- Left support of a drone's tilting camera; it holds the plain bush of the tilt axis.
- Datum: deck top, on the centreline below the axis; x forward, y left.
- Axis: along y at z 45.5, in line with a second support within the play of its locating holes.
- Bush: 5.06 mm outside, 8 mm long, pressed in from the camera's side; the back of its flange seats at y 29.6.
- Deck, 3 mm thick: M2.5 screws from below at x ±7.5, y 58.3; 2.9 mm locating holes at x ±12.5, y 58.3.
- Keep clear: camera, radius 36 out to y 25.1, and its boss to y 28.3; a sensor bar inside y 53.5 from x 3 forward, below z 2.5; cables beyond y 63.
- Load: 45 N at the bush in a hard hit.
- 150 a year.

The bush sits 25 mm further in than the only free strip of deck, so the upright is a post with an arm. A 13 mm barrel reaches in from the post to y 29.6, and a curved web, 6.4 mm thick, braces it from below. An oval window pierces the web and cuts into the post.

The shape has no common parting direction and few are needed, so it is sintered in PA12, lying on its side. The seat is then reamed to 5.0 mm, which gives the bush 0.06 mm of press. Sintering can stray by 0.2 mm or more, and a bore sintered at 5.0 mm could come out at 5.2 mm, with the bush 0.14 mm loose in it. The bore is therefore sintered at 4.6 mm: even at 4.8 mm it leaves the reamer 0.2 mm to cut.

The post is 12 × 7.4 mm with 3 mm corners. Above the foot, a hit from ahead gives 45 N × 30 mm / 141 mm³ = 10 MPa in bending; one from the side bends the post the thin way, and 45 N × 30 mm / 90 mm³ gives 15 MPa, a third of what sintered PA12 bears. The overhang adds twist, and the window leaves 3.8 mm of the post outside it and only 1.3 mm of the web below it; those are the places to watch in a drop test.

The foot spreads to 30 mm. Two 2.8 mm pegs place the axis, and two heat-set inserts take the screws. The pegs have only 0.1 mm of play in the deck's holes and can stray as the bore does: sintered at 2.8 mm, they could come out at 3.0 mm, 0.1 mm too thick to enter. They are therefore sintered at 3.1 mm and cut to 2.8 mm with a hollow mill, right down to the foot.

CAD program (CadQuery, mm):

```python
"""Left upright. The origin is at the craft's centre, in the middle of the deck's thickness: the deck's top is at z 1.5, the tilt axis at x 144, z 47."""

import cadquery as cq

DECK_T = 3
TOP = DECK_T / 2
M25_CLEAR = 2.9
TILT_X, TILT_Z = 144, 47
POST_IN, POST_OUT, POST_W, FOOT_L, TOE_L, BARREL_D, BARREL_END = 54.3, 62.3, 12, 23, 30, 13, 29.6
FOOT_SCREWS = [(TILT_X + dx, (POST_IN + POST_OUT) / 2) for dx in (-7.5, 7.5)]
FOOT_PEGS = [(TILT_X + dx, (POST_IN + POST_OUT) / 2) for dx in (-12.5, 12.5)]  # they set both ends of the tilt axis in line
PEG_D, PEG_L = M25_CLEAR + 0.2, 2.5  # as sintered; cut to 2.8 mm with a hollow mill
SEAT_D = 4.6  # as sintered; reamed to 5.0 mm for the bush
BUSH_L = 8

# The flared foot of the upright, with its two pegs
pegs = cq.Workplane("XY", origin=(0, 0, TOP)).pushPoints(FOOT_PEGS).circle(PEG_D / 2).extrude(-PEG_L)
shoe = (
    cq.Workplane("XZ", origin=(TILT_X, POST_OUT, 0))
    .polyline([
        (-TOE_L / 2, TOP), (TOE_L / 2, TOP), (TOE_L / 2, TOP + 2), (FOOT_L / 2, 8),
        (POST_W / 2 - 1, 17), (1 - POST_W / 2, 17), (-FOOT_L / 2, 8), (-TOE_L / 2, TOP + 2),
    ])
    .close()
    .extrude(POST_OUT - POST_IN)
    .union(pegs)
    .faces("<Z").edges().chamfer(0.4)
)

web = (
    cq.Workplane("YZ", origin=(TILT_X, 0, 0))
    .moveTo(BARREL_END + 1, TILT_Z - BARREL_D / 2 + 0.3)
    .lineTo(BARREL_END + 1, TILT_Z)
    .lineTo(POST_IN + 3, TILT_Z)
    .lineTo(POST_IN + 3, 15)
    .lineTo(POST_IN + 0.1, 15)
    .radiusArc((BARREL_END + 1, TILT_Z - BARREL_D / 2 + 0.3), -26)
    .close()
    .extrude(3.2, both=True)
    .edges("%CIRCLE").fillet(1.5)
)

barrel = (
    cq.Workplane("XZ", origin=(TILT_X, POST_OUT, TILT_Z))
    .circle(BARREL_D / 2)
    .extrude(POST_OUT - BARREL_END)
    .edges("%CIRCLE").fillet(1)
)

post = (
    cq.Workplane("XY", origin=(TILT_X, (POST_IN + POST_OUT) / 2, TOP))
    .rect(POST_W, POST_OUT - POST_IN - 0.6)
    .extrude(TILT_Z - TOP)
    .edges("|Z").fillet(3)
)

window = (
    cq.Workplane("YZ", origin=(TILT_X, 0, 0))
    .center(51.2, 36.4)
    .ellipse(8.6, 4, rotation_angle=-41)
    .extrude(10, both=True)
)
seat = cq.Workplane("XZ", origin=(TILT_X, BARREL_END, TILT_Z)).circle(SEAT_D / 2).extrude(-(BUSH_L + 3))
screw_holes = cq.Workplane("XY", origin=(0, 0, TOP)).pushPoints(FOOT_SCREWS).circle(3.5 / 2).extrude(6.2)

result = barrel.union(post).union(web).union(shoe).cut(window).cut(seat).cut(screw_holes)
```
